A small robot arm has an open shoulder housing with its cables inside. This part closes the left opening against coolant mist, chips and knocks. 200 a year.

Coordinates are x,z in mm from the base axis and the floor.
- Seam, a smooth curve through: (-5,188) (30,188) (53,190) (61,204) (61,240) (61,283) (65,321) (77,354) (87,380) (91,408) (82,441) (56,467) (20,476) (-15,467) (-41,441) (-51,406) (-50,373) (-56,344) (-71,320) (-87,301) (-91,278) (-91,251) (-86,225) (-69,201) (-41,190).
- M4 threads, 11 deep: (54,461) (-36,437) (79,376) (-49,347) (-85,255) (53,198) (-29,195) (56,297).
- A flat 1 mm gasket lies between, squeezed to 0.85.
- Cables stand up to 24 mm above the housing's rim, near (5,365), and need room to move as the arm swings.
- Nothing may stand more than 47 mm above the rim.
- It comes off for every cable repair.

The cables need 24 mm plus room to move, so this is a deep shell rather than a plate. I make it 34 mm high. With a 3.5 mm wall and the gasket, that leaves about 31 mm inside, some 7 above the highest cable, and stays well under the 47 allowed.

A curved shell of this size at 200 a year suits sand casting in A356. Only the seam is faced flat, for the gasket, and the holes are drilled.

The flanks rise steeply round most of the outline and lean in at the lower front and rear. Each of the eight screws has an 11 mm boss down to the seam, so tightening presses the gasket and doesn't bend the shell. The screw seats lie 4 to 18 mm above the seam, in 8 mm recesses, which keeps the screws short. The bosses widen by 1.5° toward the face so that the mould releases. Behind a slanting crease the face falls away by 4.5°.

The model, in CadQuery:

```python
"""Shoulder cover left."""

import math
import cadquery as cq

COVER_WALL = 3.5
STOCK = 2
DRAFT = math.tan(math.radians(1.5))
BOSS = 11  # round a cover screw
SHOULDER_CROWN = 34
SHOULDER_SIDE = [
    (-5, 188, -14, 253, 0), (30, 188, -2, 258, 0), (53, 190, 5, 262, 0.3), (61, 204, 9, 268, 0.9), (61, 240, 14, 280, 1), (61, 283, 24, 300, 1),
    (65, 321, 40, 328, 0.8), (77, 354, 55, 358, 0.4), (87, 380, 66, 383, 0.1), (91, 408, 70, 407, 0), (82, 441, 63, 430, 0), (56, 467, 45, 447, 0),
    (20, 476, 20, 453, 0), (-15, 467, -4, 447, 0), (-41, 441, -20, 428, 0), (-51, 406, -29, 400, 0), (-50, 373, -35, 372, 0), (-56, 344, -44, 347, 0),
    (-71, 320, -56, 324, 0), (-87, 301, -64, 304, 0.5), (-91, 278, -66, 282, 0.9), (-91, 251, -65, 263, 0.9), (-86, 225, -59, 250, 0.7),
    (-69, 201, -48, 246, 0.2), (-41, 190, -32, 248, 0)]
FLANK = [(0, 0, 0), (0.16, 0.015, 0.1), (0.32, 0.06, 0.21), (0.48, 0.17, 0.35), (0.64, 0.35, 0.5), (0.8, 0.58, 0.68), (0.93, 0.81, 0.86), (1, 1, 1)]
CREASE_AT, CREASE_ANGLE, CREASE_FALL = (-14, 322), -67, 4.5  # across the shoulder cover's face
SHOULDER_SCREWS = [(54, 461, 15), (-36, 437, 15), (79, 376, 15), (-49, 347, 18), (-85, 255, 7), (53, 198, 4), (-29, 195, 10), (56, 297, 4)]
SCREW_CLEAR, SCREW_HEAD = 4.5, 8
OVERCUT = 3  # a cut starts this far above its nominal top


def spun(at, profile):
    """A solid of revolution from (radius, height) points."""
    return cq.Workplane("XY", origin=(at[0], 0, at[1])).polyline(profile).close().revolve(360, (0, 0, 0), (0, 1, 0))


def inset(points, d):
    """A counter-clockwise smooth outline moved inward by d, one number or one for each point."""
    out = []
    for k, (before, here, after) in enumerate(zip(points[-1:] + points[:-1], points, points[1:] + points[:1])):
        u, v = cq.Vector(*here) - cq.Vector(*before), cq.Vector(*after) - cq.Vector(*here)
        along = (u * (1 / u.Length**2) + v * (1 / v.Length**2)).normalized() * (d[k] if isinstance(d, list) else d)
        out.append((here[0] - along.y, here[1] + along.x))
    return out


def curve(points, h):
    """A closed smooth outline."""
    spots = [cq.Vector(x, h, z) for x, z in points]
    return cq.Wire.assembleEdges([cq.Edge.makeSpline(spots, periodic=True, parameters=list(range(len(spots) + 1)))])


def evened(levels, count=17):
    """Levels at even steps, on curves that never overshoot the given ones."""
    flat = [[h, *(v for p in points for v in p)] for h, points in levels]
    steps = [math.hypot(b[0] - a[0], math.dist(a[1:], b[1:]) / math.sqrt(len(a) / 2)) for a, b in zip(flat, flat[1:])]
    rates = [[(v - u) / step for u, v in zip(a, b)] for a, b, step in zip(flat, flat[1:], steps)]
    slopes = [rates[0], *([2 * p * q / (p + q) if p * q > 0 else 0 for p, q in zip(a, b)] for a, b in zip(rates, rates[1:])), rates[-1]]
    out = []
    for i in range(count):
        s, k = i * sum(steps) / (count - 1), 0
        while k < len(steps) - 1 and s > steps[k]:
            s, k = s - steps[k], k + 1
        t, step = s / steps[k], steps[k]
        row = [(1 + 2 * t) * (1 - t) ** 2 * a + t * (1 - t) ** 2 * step * p + t * t * (3 - 2 * t) * b + t * t * (t - 1) * step * q
               for a, b, p, q in zip(flat[k], flat[k + 1], slopes[k], slopes[k + 1])]
        out.append((row[0], list(zip(row[1::2], row[2::2]))))
    return out


def lofted(levels):
    """A smooth solid through (height, outline) levels."""
    return cq.Workplane(obj=cq.Solid.makeLoft([curve(points, h) for h, points in evened(levels)]))


def flank(rows, crown):
    """The levels of a cover's outside, from its seam at 0 to its flat face."""
    return [(crown * h, [(x + (fx - x) * (full + (lean - full) * k), z + (fz - z) * (full + (lean - full) * k)) for x, z, fx, fz, k in rows]) for h, full, lean in FLANK]


def lining(levels, wall):
    """The levels of the room that lies one wall inside those given."""
    out = []
    for k, (h, points) in enumerate(levels):
        (h0, below), (h1, above) = levels[max(k - 1, 0)], levels[min(k + 1, len(levels) - 1)]
        drop, depths = wall * (h / levels[-1][0]) ** 1.5, []
        for p, q, a, b in zip(points, inset(points, 1), below, above):
            slope = math.atan2((b[0] - a[0]) * (q[0] - p[0]) + (b[1] - a[1]) * (q[1] - p[1]), h1 - h0)
            depths.append((wall - drop * math.sin(slope)) / math.cos(slope))
        out.append((h - drop, inset(points, depths)))
    return out


def with_skirt(levels, depth):
    """The levels carried on below the seam, as stock for facing it."""
    return [(-depth, inset(levels[0][1], -depth / 5)), *levels]


def facet(depth):  # the shoulder cover falls away behind its tear-shaped face
    angle, fall = math.radians(CREASE_ANGLE), math.tan(math.radians(CREASE_FALL))
    place = cq.Plane(
        origin=(CREASE_AT[0], SHOULDER_CROWN - depth, CREASE_AT[1]),
        xDir=(math.cos(angle), 0, math.sin(angle)),
        normal=(math.sin(angle) * fall, 1, -math.cos(angle) * fall))
    return cq.Workplane(place).box(400, 400, 30, centered=(True, True, False))


levels = flank(SHOULDER_SIDE, SHOULDER_CROWN)

# the room inside, with the bosses left standing
core = lofted(with_skirt(lining(levels, COVER_WALL), STOCK + 0.5))
low, high = -STOCK - 2, 45
for x, z, seat in SHOULDER_SCREWS:
    core = core.cut(spun((x, z), [(0, low), (BOSS / 2, low), (BOSS / 2 + DRAFT * (high - low), high), (0, high)]))
core = core.cut(facet(COVER_WALL))

# the cover as cast
cover = lofted(with_skirt(levels, STOCK)).cut(facet(0)).cut(core)

# seam
cover = cover.cut(cq.Workplane("XZ", origin=(0, 0, 332)).rect(200, 300).extrude(STOCK + OVERCUT))

# screw holes and screw heads
top = min(SHOULDER_CROWN, 30) + OVERCUT
for x, z, seat in SHOULDER_SCREWS:
    cover = cover.cut(spun((x, z), [
        (0, -OVERCUT), (SCREW_CLEAR / 2, -OVERCUT), (SCREW_CLEAR / 2, seat),
        (SCREW_HEAD / 2, seat), (SCREW_HEAD / 2, top), (0, top)]))

result = cover
```
